The nut that closes the cable end of our DC plug has three jobs: squeeze a clamp onto the cable, house the cable's seal, and seal to the plug's neck. Heights are below the head's underside, with the nut home against it.

- Neck: M18 x 1.5, 7 mm long, then a 13.6 mm seat with a 13 x 1.5 mm O-ring centred at 9.75 mm.
- Clamp: flange 15 mm across; fingers 12.5 mm across, tapering at 45 degrees to 9.6 mm at their tips, 32 mm down. They must be driven inward.
- Cable seal: a rubber bush 12.2 mm across and 4.6 mm long, just beyond the tips, pressed 0.3 mm by them.
- Cable: jacket 6 to 8.5 mm, pulled with up to 150 N. It spreads the fingers, so the nut comes tight up to 1.3 mm short of the head, and the tips then stand up to 1 mm off the bush.

It is tightened by hand, then by spanner. Room is 25 mm across. Keep it light and V-0, with no metal to touch. 200,000 a year.

Light, strong and safe to touch means glass-filled nylon, in a flame-retardant V-0 grade, injection moulded over an unscrewing core. For that core to leave, the bore narrows away from the thread, down to a small chamfer at the exit.

Behind the thread comes a 15.9 mm bore that squeezes the O-ring by nearly a quarter. The thread's crests stand at 16.6 mm, so they clear the ring as the nut goes on. Next, a 45 degree cone matches the clamp's fingers and drives them inward. The seal's pocket follows, 11.8 mm at its mouth, which holds the 12.2 mm bush tight. A 9 mm exit passes the thickest jacket.

Those pieces in line make the nut 37.6 mm long. About 6 mm of thread is engaged when it is home, and about 5 mm on the thickest jacket.

Outside, ribs in six groups of three serve the hand, and an 18 mm hexagon serves the spanner. Over the ribs it measures 22.2 mm.

The part in CadQuery (millimetres):

```python
"""Gland nut. Origin: the middle of its cable end, z up; with the nut home the head's underside is at z = NUT_L."""

import cadquery as cq
import math

DRAFT, GUIDE_DRAFT = 0.7, 0.5
SLOPE = math.tan(math.radians(DRAFT))
THREAD_D = 18
THREAD_L = 7
RUN_OUT = 0.8
NUT_D, NUT_L, HEX_AF, HEX_H, HEX_R = 21.6, 37.6, 18, 4.2, 2
RIB_GROUPS, RIB_STEP, RIB_R, RIB_PROUD, RIB_FROM, RIB_TO = 6, 10.5, 0.65, 0.3, 6, 35.5
NUT_BORE, NUT_MINOR, POCKET_D, POCKET_FLOOR, EXIT_D = 15.9, 16.6, 11.8, 1.3, 9  # the thread's crests clear the O-ring
BUSH_L = 4.6
BUSH_SQUEEZE = 0.3
TIP_D = 9.6
HEAD_Z = NUT_L
CLAMP_Z = POCKET_FLOOR + BUSH_L - BUSH_SQUEEZE
CONE_Z = CLAMP_Z + (POCKET_D - TIP_D) / 2  # the nut's cone of 45 degrees starts at the mouth of the seal's pocket
NUT_THREAD = (HEAD_Z - RUN_OUT, HEAD_Z - THREAD_L)

start, end = NUT_THREAD
low = NUT_BORE / 2 - (end - CONE_Z) * math.tan(math.radians(GUIDE_DRAFT))

nut = (
    cq.Workplane("XY", origin=(0, 0, HEX_H))
    .circle(NUT_D / 2)
    .extrude(NUT_L - HEX_H)
    .edges("%CIRCLE")
    .fillet(0.5)
)

corner = HEX_AF / 2 / math.cos(math.radians(30))
hexagon = (
    cq.Sketch()
    .polygon([
        (corner * math.cos(math.radians(a)), corner * math.sin(math.radians(a)))
        for a in (30, 90, 150, 210, 270, 330, 30)
    ])
    .vertices()
    .fillet(HEX_R)
)
head = (
    cq.Workplane(cq.Plane((0, 0, HEX_H), (1, 0, 0), (0, 0, -1)))
    .placeSketch(hexagon)
    .extrude(HEX_H, taper=DRAFT)
    .faces("<Z")
    .edges()
    .fillet(0.3)
)
nut = nut.union(head)

mid = RIB_R * math.sqrt(0.5)
rib = (
    cq.Workplane("XZ")
    .moveTo(0, RIB_FROM)
    .threePointArc((mid, RIB_FROM + RIB_R - mid), (RIB_R, RIB_FROM + RIB_R))
    .lineTo(RIB_R, RIB_TO - RIB_R)
    .threePointArc((mid, RIB_TO - RIB_R + mid), (0, RIB_TO))
    .close()
    .revolve(360, (0, 0, 0), (0, 1, 0))
    .rotate((0, 0, 0), (0, 0, 1), 180)
    .val()
)
for step in (-RIB_STEP, 0, RIB_STEP):
    ribs = (
        cq.Workplane("XY")
        .polarArray(NUT_D / 2 + RIB_PROUD - RIB_R, 30 + step, 360, RIB_GROUPS)
        .eachpoint(lambda loc: rib.moved(loc))
    )
    nut = nut.union(ribs)

# exit, seal's pocket, cone, bore and lead-in for the O-ring, thread
bore = (
    cq.Workplane("XZ")
    .polyline([
        (0, 0), (EXIT_D / 2 + 0.5, 0), (EXIT_D / 2, 0.5), (EXIT_D / 2, POCKET_FLOOR),
        (POCKET_D / 2 - BUSH_L * SLOPE, POCKET_FLOOR),
        (POCKET_D / 2, CONE_Z), (low, CONE_Z + low - POCKET_D / 2), (NUT_BORE / 2, end - 0.7), (NUT_MINOR / 2, end),
        (THREAD_D / 2, end), (THREAD_D / 2, start), (THREAD_D / 2 + 0.3, NUT_L), (0, NUT_L),
    ])
    .close()
    .revolve(360, (0, 0, 0), (0, 1, 0))
)

result = nut.cut(bore)
```
